This cover closes the top of a water-turbine case and carries the turbine's bearings and the generator's stool. Heights are from the case's seat.

- Case: seat 502 mm across round a 400 mm bore, six M16 threads on 450 mm. The 2 mm rubber gasket, 420 to 480 mm across, is to be squeezed to 1.6 mm.
- Bearing housing: 114.94 mm neck with an O-ring 116 mm across when free. Its 266 mm flange rests at +10 mm, with six M8 screws on 200 mm. The runner below has only 0.5 mm round its tips.
- Flow cone: hangs from −9 mm by six M8 screws on 368 mm.
- Stool: rests at +15 mm, with a 279.88 mm spigot 4 mm deep and eight M10 bolts on 316 mm.
- Proof pressure is 1.5 bar. The bearings push down with 3.2 kN.
- Cover, shaft and runner, about 60 kg, lift out together.
- Yearly need: 100.

The runner's tip gap depends on this cover sitting square and central, so rubber mustn't decide its height. A land 5 mm wide at the rim meets the case metal to metal. Inside it a 1.6 mm recess sets the gasket's squeeze. The 399.88 mm spigot has 0.12 mm of play in the case, and the housing has 0.06 mm in the 115 mm bore.

It's a disc of S235 plate, turned, then painted with its seats, fits and threads masked: a coat of only 0.05 mm would take 0.1 mm off the bore, more than the housing's play. The plate is 19 mm thick at the bore, where pressure bends it most: about 2 × 1.24 × 0.15 × 225² / 19² = 52 MPa at proof pressure.

One recess in the top, 280 mm across and 5 mm deep, takes both the housing's flange and the stool's spigot. The bore's upper mouth opens to 119 mm, so the O-ring enters without being cut.

All threads are blind, which leaves water no path through them. With the stool off, its threads take eye bolts for lifting.

The model, in build123d:

```python
"""Head cover. The threads for the stool also take the eye bolts, on 4 mm washers, that lift it out with shaft and runner.
Z = 0 is the cover's underside, 9 mm below the case's seat; the heights among the constants are from the floor."""

from build123d import *

GASKET, GASKET_LEFT = 2, 0.8  # the share of its thickness that a tightened gasket keeps
WELDED_PLAY = 0.12
RING_TOP = 376
SEAT_Z = RING_TOP - 1
COVER_D, COVER_TOP, COVER_CIRCLE, COVER_BOLTS = 500, 390, 450, 6
COVER_Z = 366
COVER_SPIGOT_D = 400
COVER_LAND = 5
COVER_RECESS_D, COVER_FLOOR, STOOL_THREAD, HOUSING_THREAD, CONE_THREAD = 280, 385, 15.5, 10, 13
STOOL_CIRCLE = 316
STOOL_BOLTS = 8
POST_START = -111
STOOL_BOLT_START = POST_START + 180 / STOOL_BOLTS
HOUSING_NECK_D = 115
HOUSING_CIRCLE = 200
HOUSING_SCREWS = 6
CONE_CIRCLE = 368
CONE_SCREWS = 6
PITCH = {4: 0.7, 5: 0.8, 6: 1, 8: 1.25, 10: 1.5, 12: 1.75, 16: 2, 20: 2.5}
CLEAR = {4: 4.5, 5: 5.5, 6: 6.6, 8: 9, 10: 11, 12: 13.5, 16: 17.5}
FLIP = Rot(180, 0, 0)


def up(z, turn=0):
    return Pos(0, 0, z) * Rot(0, 0, turn)


def circle_of(count, d, z=0, start=0, down=False):
    """Places evenly round the shaft; down: their Z points to the floor."""
    return [up(z, start + 360 / count * k) * Pos(d / 2, 0, 0) * (FLIP if down else Location()) for k in range(count)]


class R(float):
    """A corner's radius, where a plain number is a chamfer."""


def half_section(points, base=0):
    """A section to revolve about Z: corners (radius, height) or (radius, height, chamfer or R), with base moved to zero."""
    corners, rounds = [], []
    for before, (r, z, *edge), after in zip(points[-1:] + points[:-1], points, points[1:] + points[:1]):
        here = Vector(r, z - base)
        if edge and isinstance(edge[0], R):
            rounds.append((here, edge.pop()))
        corners += [here + Vector(p[0] - r, p[1] - z).normalized() * edge[0] for p in (before, after)] if edge else [here]
    with BuildSketch(Plane.XZ) as sketch:
        with BuildLine():
            Polyline([corner for corner, after in zip(corners, corners[1:] + corners[:1]) if corner != after], close=True)
        make_face()
        for corner, radius in rounds:
            fillet(sketch.vertices().sort_by_distance(corner)[0], radius)
    return sketch.sketch


def cut(tool, places):
    with Locations(*places):
        add(tool, mode=Mode.SUBTRACT)


def cutter(points):
    with BuildPart() as tool:
        revolve(half_section([(0, points[0][1]), *points, *([(0, points[-1][1])] if points[-1][0] else [])]), Axis.Z)
    return tool.part


def through(d, depth):
    return cutter([(d / 2, 0), (d / 2, -depth)])


def tapped(d, depth, beyond=3):
    """A blind thread, drilled so many pitches deeper."""
    core, floor = (d - PITCH[d]) / 2, -depth - beyond * PITCH[d]
    return cutter([(d / 2, 0), (d / 2, -depth), (core, -depth), (core, floor), (0, floor - 0.6 * core)])


def cover_section():
    """The land at its rim rests on the case's seat, so that metal sets the shaft upright and limits the gasket's squeeze."""
    spigot, roof, land, bore = (COVER_SPIGOT_D - WELDED_PLAY) / 2, SEAT_Z + GASKET_LEFT * GASKET, COVER_D / 2 - COVER_LAND, HOUSING_NECK_D / 2
    return half_section([(bore, COVER_Z, 0.5), (spigot, COVER_Z, 1), (spigot, roof), (land, roof), (land, SEAT_Z), (COVER_D / 2, SEAT_Z), (COVER_D / 2, COVER_TOP, 2),
                         (COVER_RECESS_D / 2, COVER_TOP, 0.5), (COVER_RECESS_D / 2, COVER_FLOOR), (bore, COVER_FLOOR, 2)], COVER_Z)


top = COVER_TOP - COVER_Z
with BuildPart() as cover:
    revolve(cover_section(), Axis.Z)
    cut(through(CLEAR[16], top), circle_of(COVER_BOLTS, COVER_CIRCLE, top))
    cut(tapped(10, STOOL_THREAD, 2), circle_of(STOOL_BOLTS, STOOL_CIRCLE, top, STOOL_BOLT_START))
    cut(tapped(8, HOUSING_THREAD), circle_of(HOUSING_SCREWS, HOUSING_CIRCLE, COVER_FLOOR - COVER_Z))
    cut(tapped(8, CONE_THREAD), circle_of(CONE_SCREWS, CONE_CIRCLE, down=True))

result = cover.part
```
